Eighteen a year are needed of a support that holds a sheet-metal hose deck above a sliding steel beam; three share about 2 kg of deck, chain and hoses, and the beam travels at 300 mm/s. The beam's top is 40 mm wide, and the deck's underside lies 41 mm above it, held by two M5 screws from above, 20 mm apart along the beam's centre line. Two air tubes and two switch leads lie along the beam and must pass every support: they reach 17 mm to one side of the centre line, 14.5 mm to the other, and 9 mm up.

Lines have to pass where the support stands, so I lay a short piece of square tube along the beam and let them run through it. A 40 x 40 x 2.3 tube matches the beam's width and is 35.4 clear inside. That is 17.7 to each side of centre, just enough for the lines at 17.

It is S235, sawn 50 long, and welded to the beam. Two 7 mm holes in the top wall, 20 apart, take M5 rivet nuts, because 2.3 mm is too thin for a thread. Their heads add 1 mm and bring the deck to 41. The nuts reach 12 mm down from the top and stay well above the lines.

The model, in CadQuery:

```python
"""Deck post."""

import cadquery as cq

RIVET_HOLE = 7
TUBE_WALL = 2.3
DECK_POST, DECK_POST_LENGTH, DECK_POST_HOLES = 40, 50, 20


def tube(length, size, wall):
    """A length of cold-formed hollow section; its corner radius is twice the wall."""
    bore = (
        cq.Workplane("XY")
        .box(length, size[0] - 2 * wall, size[1] - 2 * wall)
        .edges("|X")
        .fillet(wall)
    )
    return cq.Workplane("XY").box(length, *size).edges("|X").fillet(2 * wall).cut(bore)


def make_deck_post():
    """The lines on the beam run through it. The origin is the tube's centre, 20 above the beam's top; x runs along the beam."""
    holes = (
        cq.Workplane("XY")
        .rarray(DECK_POST_HOLES, 1, 2, 1)
        .circle(RIVET_HOLE / 2)
        .extrude(DECK_POST)
    )
    return tube(DECK_POST_LENGTH, (DECK_POST, DECK_POST), TUBE_WALL).cut(holes)


result = make_deck_post()
```
